Design the box body that holds a tracked carrier's battery and electronics and passes 2,000 N from its deck to the frame. Datum: middle of its underside, x right, y forward. End walls 326.2 wide close it, outer faces at y ±440, their rims' corners starting 2.9 beyond. The 362 × 912 lid sits on rails at z 185, bearing from x ±172 outward, with M4 screws at x ±174, y 0 and ±430. A 44.45 square cross tube passes through at y 169, z 51; 12 mm aerial studs at y −300, z 154, both sides. M5 floor fixings (x, y): (±112, −395), (±112, −305), (±135, −175), (±135, 45), (±50, 250), (−105, 228), (−105, 312), (−132, 330), (−132, 386), (−142, −412), (−142, −288). M3: (−15, 308), (75, 308), (−15, 362), (75, 362). Motors leave 374 of width. Mud and rain; 60 a year.

Floor and both sides are one laser-cut DC01 sheet with four bends, so there is no seam along the long bottom edges.

The sheet is 1.9 mm. Half the load on 100 mm of one side's rim, 7 outside the wall, bends it with 7,000 / 60 = 117 MPa. The outside width of 330 leaves 326.2 between the sides for the end walls.

The top edges fold outward by 16 to make the lid's seat, 362 wide and inside the 374 between the motors. Outward rims keep the full opening free for the battery and put the lid screws outside the sealed space. Short tabs run 2.7 past each end, which leaves a 0.2 gap to the end walls' rims for welding.

The tube windows are 44.85 square, 0.2 clear on each side, and are welded tight. The floor has 5 mm holes for self-clinching M5 studs and 4.2 mm holes for blind M3 standoffs, so no loose screw passes through it.

The part in CadQuery (millimetres):

```python
"""Box tub."""

import cadquery as cq

SHEET = 1.9
TUBE_R = 5
FRONT_TUBE, FRONT_TUBE_Y, FRONT_TUBE_Z = 44.45, 799, 147
BOX_W, BOX_Y0, BOX_Y1, BOX_Z0, BOX_Z1, RIM = 330, 190, 1070, 96, 281, 16
BOX_Y = (BOX_Y0 + BOX_Y1) / 2
BOX_LENGTH = BOX_Y1 - BOX_Y0
BOX_H = BOX_Z1 - BOX_Z0
LID_W = BOX_W + 2 * RIM
LID_SCREWS = [(sx * 174, k * 430) for sx in (-1, 1) for k in (-1, 0, 1)]
WELD_GAP, RELIEF = 0.2, 1
RIM_TAB = SHEET + RELIEF - WELD_GAP
POST_HOLE, RIM_NUT_HOLE, STUD_HOLE = 4.2, 5.4, 5  # self-clinching M3 standoff, M4 nut and M5 stud
BATTERY_Y = 565
STRAP_Y = 110
STRAP_SCREW_X = 135
STRAP_SCREWS = [(sx * STRAP_SCREW_X, sy * STRAP_Y) for sx in (-1, 1) for sy in (-1, 1)]
DRIVER_AT, DRIVER_FEET = (0, 280), [(sx * 112, sy * 45) for sx in (-1, 1) for sy in (-1, 1)]
FUSE_AT, FUSE_FEET = (0, 880), [(-50, 0), (50, 0)]
CONTACTOR_AT, CONTACTOR_FEET = (-105, 900), [(0, -42), (0, 42)]
SMALL_FUSE_AT, SMALL_FUSE_FEET = (-132, 988), [(0, -28), (0, 28)]
SHUNT_AT, SHUNT_FEET = (-142, 280), [(0, -62), (0, 62)]
AERIAL_Y = 330
AERIAL_Z = 250
AERIAL_HOLE = 12.4
BOARD_AT = (30, 965)
BOARD_HOLES = [(sx * 45, sy * 27) for sx in (-1, 1) for sy in (-1, 1)]
DEVICES = (DRIVER_AT, DRIVER_FEET), (FUSE_AT, FUSE_FEET), (CONTACTOR_AT, CONTACTOR_FEET), (SMALL_FUSE_AT, SMALL_FUSE_FEET), (SHUNT_AT, SHUNT_FEET)
DEVICE_STUDS = [(ax + x, ay + y) for (ax, ay), feet in DEVICES for x, y in feet]
FLOOR_STUDS = DEVICE_STUDS + [(x, BATTERY_Y + y) for x, y in STRAP_SCREWS]
BOARD_POSTS = [(BOARD_AT[0] + x, BOARD_AT[1] + y) for x, y in BOARD_HOLES]

half, under = BOX_W / 2, BOX_H - SHEET

# folded sheet, with square bends of inside radius SHEET
tub = (
    cq.Workplane("XZ")
    .moveTo(0, 0)
    .lineTo(half - 2 * SHEET, 0)
    .tangentArcPoint((half, 2 * SHEET), relative=False)
    .lineTo(half, under - SHEET)
    .tangentArcPoint((half + SHEET, under), relative=False)
    .lineTo(LID_W / 2, under)
    .lineTo(LID_W / 2, BOX_H)
    .lineTo(half + SHEET, BOX_H)
    .tangentArcPoint((half - SHEET, BOX_H - 2 * SHEET), relative=False)
    .lineTo(half - SHEET, 2 * SHEET)
    .tangentArcPoint((half - 2 * SHEET, SHEET), relative=False)
    .lineTo(0, SHEET)
    .mirrorY()
    .extrude(BOX_LENGTH / 2, both=True)
)

# tabs that meet the ears of the end walls
tab_x0, tab_x1 = half + SHEET + RELIEF, LID_W / 2
tabs = (
    cq.Workplane("XY", origin=(0, 0, under))
    .pushPoints([(s * (tab_x0 + tab_x1) / 2, 0) for s in (-1, 1)])
    .rect(tab_x1 - tab_x0, BOX_LENGTH + 2 * RIM_TAB)
    .extrude(SHEET)
)
tub = tub.union(tabs)

# floor holes
for places, d in ((FLOOR_STUDS, STUD_HOLE), (BOARD_POSTS, POST_HOLE)):
    holes = cq.Workplane("XY").pushPoints([(x, y - BOX_Y) for x, y in places]).circle(d / 2).extrude(SHEET)
    tub = tub.cut(holes)

# front tube windows
tube_window = (
    cq.Workplane("YZ")
    .center(FRONT_TUBE_Y - BOX_Y, FRONT_TUBE_Z - BOX_Z0)
    .rect(FRONT_TUBE + 2 * WELD_GAP, FRONT_TUBE + 2 * WELD_GAP)
    .extrude(half, both=True)
    .edges("|X")
    .fillet(TUBE_R)
)
tub = tub.cut(tube_window)

# aerial holes
aerial_holes = (
    cq.Workplane("YZ")
    .center(AERIAL_Y - BOX_Y, AERIAL_Z - BOX_Z0)
    .circle(AERIAL_HOLE / 2)
    .extrude(half, both=True)
)
tub = tub.cut(aerial_holes)

# rim nut holes
rim_holes = (
    cq.Workplane("XY", origin=(0, 0, under))
    .pushPoints(LID_SCREWS)
    .circle(RIM_NUT_HOLE / 2)
    .extrude(SHEET)
)

result = tub.cut(rim_holes)
```
